- Carries a drone's rear propeller motor, so that the motor comes off backwards with its mount.
- Datum: the motor's axis.
- Motor: foot 56 mm across, four M4 threads on a 30 mm circle at 45° to level. Their screws enter from the front.
- Three 4.5 mm leads leave the foot side by side, 19.5 mm from the axis. They end in one plug, 16 × 7 mm with 1.4 mm corners, which must pass through the mount too.
- Bulkhead in front: a 50 mm round hole on the axis, and M4 inserts at 70 mm across by 30 high, reached from behind.
- Cowl screws stand 51 mm to either side of the axis; stay clear of them.
- Thrust 100 N toward the bulkhead, torque up to 2.6 N·m.
- Outdoor air and some rain. 150 needed a year.

Thrust presses this mount against the bulkhead, so its screws mainly hold the torque: 2.6 N·m over four screws at 38 mm is 17 N each. A flat plate is enough. It is 3 mm 6061-T6, cut by laser and anodised.

Its middle is a 58 mm disc, which overlaps the bulkhead's 50 mm hole by 4 mm all round and backs the whole motor foot. A rounded rectangle of 83 × 43 mm adds the four ears, with 4.25 mm of metal outside each 4.5 mm hole. The ears end 41.5 mm to either side of the axis, well inside the cowl's screws.

The motor's screw heads sit on the front face, within the bulkhead's hole. Two slots of 20 × 8 mm flank the centre. One passes the three leads and their plug; the other keeps the plate symmetric, so that it fits either way round. The round ends of 18 mm slots would catch the corners of the plug by 0.04 mm; a length of 20 mm gives each corner 0.4 mm of room.

The model, in CadQuery:

```python
"""Pusher plate."""

import cadquery as cq

MOUNT_T = 3
MOTOR_LEAD, LEAD_SLOT = 19.5, (20, 8)  # for three phase leads and their plug
PUSHER_D = 60
PUSHER_PCD = 30
PUSHER_FIXINGS = (70, 30)
PUSHER_EAR = 6.5


def pusher_plate_outline(thick):
    length, width = (pitch + 2 * PUSHER_EAR for pitch in PUSHER_FIXINGS)
    disc = cq.Workplane("XY").circle(PUSHER_D / 2 - 1).extrude(thick / 2, both=True)
    return cq.Workplane("XY").box(length, width, thick).edges("|Z").fillet(PUSHER_EAR).union(disc)


def add_motor_holes(plate, circle):
    return (
        plate.faces(">Z")
        .workplane(origin=(0, 0, 0))
        .hole(12)
        .polarArray(circle / 2, 45, 360, 4)
        .hole(4.5)
        .rarray(2 * MOTOR_LEAD, 1, 2, 1)
        .slot2D(*LEAD_SLOT, angle=90)
        .cutThruAll()
    )


outline = pusher_plate_outline(MOUNT_T)
mount = add_motor_holes(outline, PUSHER_PCD)

result = (
    mount.faces(">Z")
    .workplane(origin=(0, 0, 0))
    .rarray(*PUSHER_FIXINGS, 2, 2)
    .hole(4.5)
)
```
